Core of a micro servo, 20,000 a year. Heights from its lower seam, x from the middle.
- Outline 23 x 12, upper seam at 11.2. Neighbouring cases have round-ended rooms, 21.8 x 10.8. M1.4 screws pass at ±10.3, ±4.8.
- Motor, x -5: 11.9 across, face at 9.4, nose 3.49, threads M1.4 at y ±3, pinion 2.36 across up to 10.8.
- Fixed gear pins, 1.2 across: x -0.6, foot at 9.6; x -6, foot at 11.15. Wheels: 7.2 across at 10.15 (with a 2.9 hollow up to 11.4) and 8.4 at 13 on the first, 9 at 12.1 on the second.
- Output, x 5.7: bearing 6 x 2 from 7.9; wheel from 14.3 with a peg under it, 1.4 wide and down to 12.5, at radius 3.6. The peg points to +x at mid-travel, and is to be stopped at 90 degrees each way.
- Potentiometer below it: 7 square with corners rounded 1.6, and 2.6 at the +x end; face at 3.8, coupling 6.2 across.
- Board 21.4 x 10.4 with round ends; its top at -4.7 needs support. The lead's grommet, 7 wide, sits at the +x end, right under the lower seam.
- Stall: up to 40 N at a pin's foot, 35 N on the bearing. Visible, red.

Gear centres decide this part, so both pin seats and the bearing seat are milled and reamed in one set-up from above. The motor bore, windows and potentiometer pocket come from below. The material is 6061-T6, anodised red.

A 12 mm motor bore is as wide as the body, so windows 3.2 wide open the sides where no useful wall is left. Above the motor a deck up to 2.5 thick carries both pins. The long pin's seat stands up as a boss inside the first gear, which makes it 2 deep, and 1.8 of that holds the pin. The short pin's seat opens into the pinion's room and has only 0.95, so that pin is pressed in with retaining compound.

Two rails rise 2.9 above the upper seam. They guide the lid, and their ends, 0.7 from the output's axis, meet the peg at 90 degrees. Two lips below guide the bottom case and carry the board's far end. The potentiometer's pocket has rounder corners at one end, so it fits one way only.

The model, in build123d:

```python
"""Middle case. Carries motor, potentiometer, board, lower bearing, gear pins and stops; origin on the lower seam.
Constants in _Z are heights from the servo's underside, which is 8 below that seam."""

from collections import namedtuple
from build123d import *

BODY_L = 23
BODY_W = 12
CORNER_R = 1
LOWER_SEAM_Z = 8
UPPER_SEAM_Z = 19.2
WINDOW_W = 3.2
WINDOW_HIGH_Z = 18.1
WINDOW_END_Y = 5.8  # centre of the window's round inner end above the motor
SCREW_PITCH_X = 20.6
SCREW_PITCH_Y = 9.6
WALL = 0.6
LEAD_IN = 0.3
EDGE_BREAK = 0.1
ROOM_X, ROOM_R = (BODY_L - BODY_W) / 2, BODY_W / 2 - WALL  # the round-ended room in top and bottom case
SPIGOT_PLAY = 0.03  # a side, so that the short pin and the output's upper bearing centre the lid, and not the spigot
SPIGOT_R = ROOM_R - SPIGOT_PLAY
DECK_Z = 19.9
RECESS_Z = 18
RECESS_R, RECESS_NECK_R = 3.8, 3.4  # round the first wheel and the lower bearing
NOSE_SEAT_Z = 18.9  # end of the bore that centres the motor
PINION_ROOM_D, PINION_ROOM_Z = 3, 19.15  # the deck bridges the motor pinion, clear of a long shaft and its end play
LAND_D = 2.4  # thrust face round the short pin
DECK_BOSS_D, DECK_BOSS_Z = 2.6, 19.4  # the long pin's seat, which stands up inside the first gear
RAIL_X, RAIL_Y, RAIL_Z = -4.3, 4.45, 22.1
BAY_R, BAY_Z = 4.6, 9.8  # room for lead and wires under the potentiometer
LIP_START_X, LIP_END_Y = 0.5, 3.7  # two lips guide the bottom case and carry the board's far end
SCREW_CLEAR_D = 1.5
LOW_HEAD_RECESS_D, LOW_HEAD_Z = 2.2, 19.3
MOTOR_X = -5
MOTOR_BORE = 12
MOTOR_L = 13
MOTOR_FACE_Z = 17.4
MOTOR_CAP_L = 0.8
MOTOR_HEEL_L = 0.3
MOTOR_NOSE_BORE = 3.5
MOTOR_SCREW_PITCH = 6
MOTOR_BACK_Z = MOTOR_FACE_Z - MOTOR_L - MOTOR_CAP_L - MOTOR_HEEL_L
Stage = namedtuple("Stage", "module pinion wheel face shift dedendum backlash")
STAGES = [Stage(0.2, 9, 35, 0.6, 0.45, 1.4, 0.055), Stage(0.2, 10, 44, 0.7, 0.45, 1.4, 0.055),
          Stage(0.3, 9, 27, 1.1, 0.5, 1.25, 0.016), Stage(0.3, 10, 32, 2.3, 0.5, 1.25, 0.012)]
CENTRES = [s.module * (s.pinion + s.wheel) / 2 for s in STAGES]
LONG_PIN_X = MOTOR_X + CENTRES[0]
SHORT_PIN_X = LONG_PIN_X - CENTRES[1]
OUTPUT_X = LONG_PIN_X + CENTRES[3]
PIN_SEAT_D = 1.19
WHEEL_GAP = 0.2
SECOND_GEAR_Z = DECK_Z + WHEEL_GAP
Bearing = namedtuple("Bearing", "bore outside width ring")
LOWER_BEARING = Bearing(3, 6, 2, 0.4)
LOWER_BEARING_Z = 15.9
BEARING_PRESS = 0.01
LOWER_SEAT_D = LOWER_BEARING.outside - BEARING_PRESS
LEDGE_D, LEDGE_T = 5, 0.6  # under the lower bearing's outer ring
PEG_W = 1.4
KEY_ROOM_D = 6.5
KEY_ROOM_Z = LOWER_BEARING_Z - LEDGE_T
POT_POCKET = 7.1
POT_FACE_Z = 11.8
POT_CORNER_R, POT_ROUND_R = 1.6, 2.6  # one end is rounder, so that it fits its pocket one way only
BOARD_TOP_Z = MOTOR_BACK_Z
CORNERS = [(i * SCREW_PITCH_X / 2, j * SCREW_PITCH_Y / 2) for i in (-1, 1) for j in (-1, 1)]
MOTOR_SCREWS = [(MOTOR_X, j * MOTOR_SCREW_PITCH / 2) for j in (-1, 1)]
STOP_X = OUTPUT_X - PEG_W / 2
UP = (Align.CENTER, Align.CENTER, Align.MIN)
DOWN = (Align.CENTER, Align.CENTER, Align.MAX)


def ring_of(part, diameter, z):
    """The round edges of that diameter at that height."""
    return [e for e in part.edges().filter_by(GeomType.CIRCLE) if abs(2 * e.radius - diameter) < 1e-3 and abs(e.arc_center.Z - z) < 1e-3]


def potentiometer_outline(width):
    with BuildSketch() as outline:
        Rectangle(width, width)
        fillet(outline.vertices().group_by(Axis.X)[-1], POT_ROUND_R)
        fillet(outline.vertices().group_by(Axis.X)[0], POT_CORNER_R)
    return outline.sketch


def level(z):
    return Plane.XY.offset(z - LOWER_SEAM_Z)

pocket = level(BAY_Z) * Pos(OUTPUT_X, 0) * potentiometer_outline(POT_POCKET)
with BuildPart() as case:
    with BuildSketch():
        RectangleRounded(BODY_L, BODY_W, CORNER_R)
    extrude(amount=UPPER_SEAM_Z - LOWER_SEAM_Z)
    with BuildSketch(level(BOARD_TOP_Z)):  # spigots into bottom and top case
        SlotCenterToCenter(2 * ROOM_X, 2 * SPIGOT_R)
    extrude(amount=RAIL_Z - BOARD_TOP_Z)
    chamfer(case.edges().group_by(Axis.Z)[0] + case.edges().group_by(Axis.Z)[-1], LEAD_IN)
    with BuildSketch():  # of the lower spigot, two lips stay
        with Locations((LIP_START_X, 0)):
            Rectangle(BODY_L, BODY_W, align=(Align.MAX, Align.CENTER))
        Rectangle(BODY_L, 2 * LIP_END_Y)
    extrude(amount=BOARD_TOP_Z - LOWER_SEAM_Z, mode=Mode.SUBTRACT)
    with BuildSketch(level(DECK_Z)):  # above the deck, two rails stay
        Rectangle(BODY_L, BODY_W)
        with Locations(((RAIL_X + STOP_X) / 2, 0)):
            Rectangle(STOP_X - RAIL_X, BODY_W, mode=Mode.SUBTRACT)
        with Locations(((SHORT_PIN_X + LONG_PIN_X) / 2, 0)):
            SlotCenterToCenter(CENTRES[1], 2 * RAIL_Y)
        Rectangle(BODY_L, 2 * RECESS_NECK_R)
    extrude(amount=RAIL_Z - DECK_Z, mode=Mode.SUBTRACT)

    with BuildSketch(level(RECESS_Z)):
        with Locations((LONG_PIN_X, 0)):
            Circle(RECESS_R)
        with Locations(((LONG_PIN_X + OUTPUT_X) / 2, 0)):
            SlotCenterToCenter(CENTRES[3], 2 * RECESS_NECK_R)
    extrude(amount=DECK_Z - RECESS_Z, mode=Mode.SUBTRACT)
    for x, diameter, foot, top in ((LONG_PIN_X, DECK_BOSS_D, RECESS_Z, DECK_BOSS_Z), (SHORT_PIN_X, LAND_D, DECK_Z, SECOND_GEAR_Z)):
        with Locations(level(top)), Locations((x, 0)):
            Cylinder(diameter / 2, top - foot, align=DOWN)
            Cylinder(PIN_SEAT_D / 2, top - MOTOR_FACE_Z, align=DOWN, mode=Mode.SUBTRACT)
        chamfer(ring_of(case, PIN_SEAT_D, top - LOWER_SEAM_Z), EDGE_BREAK)
    with Locations(level(RECESS_Z)), Locations((OUTPUT_X, 0)):
        CounterBoreHole(LEDGE_D / 2, LOWER_SEAT_D / 2, RECESS_Z - LOWER_BEARING_Z)
    chamfer(ring_of(case, LOWER_SEAT_D, RECESS_Z - LOWER_SEAM_Z), LEAD_IN)

    with BuildSketch(level(WINDOW_HIGH_Z)):  # a window in each long side
        with Locations((MOTOR_X, WINDOW_END_Y + 1), (MOTOR_X, -WINDOW_END_Y - 1)):
            SlotCenterToCenter(2, WINDOW_W, rotation=90)
    extrude(amount=LOWER_SEAM_Z - WINDOW_HIGH_Z, mode=Mode.SUBTRACT)
    with Locations((MOTOR_X, 0)):
        Cylinder(MOTOR_BORE / 2, MOTOR_FACE_Z - LOWER_SEAM_Z, align=UP, mode=Mode.SUBTRACT)
        Cylinder(MOTOR_NOSE_BORE / 2, NOSE_SEAT_Z - LOWER_SEAM_Z, align=UP, mode=Mode.SUBTRACT)
        Cylinder(PINION_ROOM_D / 2, PINION_ROOM_Z - LOWER_SEAM_Z, align=UP, mode=Mode.SUBTRACT)
    with BuildSketch(level(BAY_Z)):
        with Locations(((MOTOR_X + ROOM_X) / 2, 0)):
            SlotCenterToCenter(ROOM_X - MOTOR_X, 2 * BAY_R)
    extrude(amount=BOARD_TOP_Z - BAY_Z, mode=Mode.SUBTRACT)
    extrude(pocket, amount=POT_FACE_Z - BAY_Z, mode=Mode.SUBTRACT)
    chamfer(case.faces().filter_by(Plane.XY).sort_by_distance(level(BAY_Z).origin)[0].inner_wires()[0].edges(), LEAD_IN)
    with Locations((OUTPUT_X, 0)):
        Cylinder(KEY_ROOM_D / 2, KEY_ROOM_Z - LOWER_SEAM_Z, align=UP, mode=Mode.SUBTRACT)
    with Locations(*CORNERS):
        Hole(SCREW_CLEAR_D / 2)
    with Locations(level(DECK_Z)), Locations(*MOTOR_SCREWS):
        CounterBoreHole(SCREW_CLEAR_D / 2, LOW_HEAD_RECESS_D / 2, DECK_Z - LOW_HEAD_Z)

result = case.part
```
